Cover the deck of a robot vacuum so that no screws or leads show, and let it come off for service. Measured from the floor under the robot's centre (X forward, Z up, mm), it rests on rings at z 75. Behind, the body's rim has a radius of 160.3. In front, the bumper's edge is at x 156.6 and moves back 4. A turret 74.3 across stands at (59, 0). A button of 23, with a flange of 26.6 that the cover must keep in, sits at (122, 0). The deck has slots 10.8 long at (112, ±76) and (-62, ±141); their outer edges, at |y| 76.1 and 141.1, lead to ledges with undersides at z 65. People press on it now and then. We need 100,000 a year.

It is a plain disc that everyone sees, so it is moulded in white ABS with no fastener through its face. It is 2 mm thick, from z 75 to 77, and its outer top edge is rounded by 1.2.

The outline is the overlap of two circles of radius 157.8, one shifted back by 5.5. The front edge lands at x 152.3, and the bumper comes back to 152.6. The hooks have 0.4 of play each way along their slots, more than this gap of 0.3, so a full knock can touch the plate; it then only pushes it back by 0.1. Behind, a gap of 2.5 remains.

The turret's hole is 75.2 across. The button's hole is 23.5, small enough to trap the flange.

Four hooks, 10 wide and 1.4 thick at the root, reach through the deck and catch at z 65 with a lip of 0.8. Going in and coming out, each bends by 0.7 over 11.1 mm: 1.5 × 1.4 × 0.7 / 11.1² = 1.2% strain, which ABS bears now and then. Each needs a slide.

Square lips would release only when pressed in from under the deck, and the plate couldn't come off for service. The shell closes the way to the hooks, and its rear leads are unplugged through the deck, under this plate, so the plate has to come off before the shell. So each lip's upper face slopes at 30° to the hook, from z 65.3 at the hook's face to 63.9 at the lip's tip. Bending a hook by 0.7 there takes 2300 × 10 × 1.4³ × 0.7 / (4 × 11.1³) = 8 N, so with a friction of 0.6 each lets go at a pull of about 15 N. A thin blade under the edge, in the gap behind, lifts the plate.

The part in FreeCAD (millimetres):

```python
"""Top plate."""

import math

import FreeCAD as App
import Part
from FreeCAD import Vector

DRAFT = 0.6
SIDES = (1, -1)  # left, right
BODY_TOP = 77
PLATE_Z = 75
PLATE_R, PLATE_SHIFT = 157.8, -5.5
CLIPS, CLIP_CATCH = [(112, 76), (-62, 141)], 65  # the top plate's clips on each side
LASER_X = 59
TURRET_R = 37
BUTTON_X = 122
BUTTON_D = 23


def prism(points, way):
    """The closed outline through the points, extruded along a vector."""
    return Part.Face(Part.makePolygon(points + points[:1])).extrude(way)


def hole(x, d):
    return Part.makeCylinder(d / 2, BODY_TOP - PLATE_Z + 2, Vector(x, 0, PLATE_Z - 1))


# the plate's outline is where two shifted discs overlap
corner_x = PLATE_SHIFT / 2
corner_y = math.sqrt(PLATE_R**2 - corner_x**2)
front = Vector(corner_x, -corner_y, PLATE_Z)
back = Vector(corner_x, corner_y, PLATE_Z)
right_arc = Part.Arc(front, Vector(PLATE_R + PLATE_SHIFT, 0, PLATE_Z), back).toShape()
left_arc = Part.Arc(back, Vector(-PLATE_R, 0, PLATE_Z), front).toShape()
plate = Part.Face(Part.Wire([right_arc, left_arc])).extrude(Vector(0, 0, BODY_TOP - PLATE_Z))
plate = plate.makeFillet(1.2, [e for e in plate.Edges if e.BoundBox.ZMin > BODY_TOP - 0.01])

plate = plate.cut(hole(LASER_X, 2 * TURRET_R + 1.2))
plate = plate.cut(hole(BUTTON_X, BUTTON_D + 0.5))

clips = []
narrowing = (PLATE_Z - 55) * math.tan(math.radians(DRAFT))
for side in SIDES:
    for x, y in CLIPS:
        hook = [(y - 1.4, PLATE_Z), (y, PLATE_Z), (y, CLIP_CATCH + 0.3), (y + 0.8, CLIP_CATCH - 1.1), (y - 0.3, CLIP_CATCH - 3), (y - 1.2, CLIP_CATCH - 3)]  # its sloped lip lets go at a pull of about 15 N
        clip = prism([Vector(x - 6, side * a, z) for a, z in hook], Vector(12, 0, 0))
        # the clip's ends narrow by the draft on their way down
        within = prism(
            [
                Vector(x - 5, -200, PLATE_Z),
                Vector(x + 5, -200, PLATE_Z),
                Vector(x + 5 - narrowing, -200, 55),
                Vector(x - 5 + narrowing, -200, 55),
            ],
            Vector(0, 400, 0),
        )
        clips.append(clip.common(within))

result = plate.multiFuse(clips).removeSplitter()
Part.show(result)
```
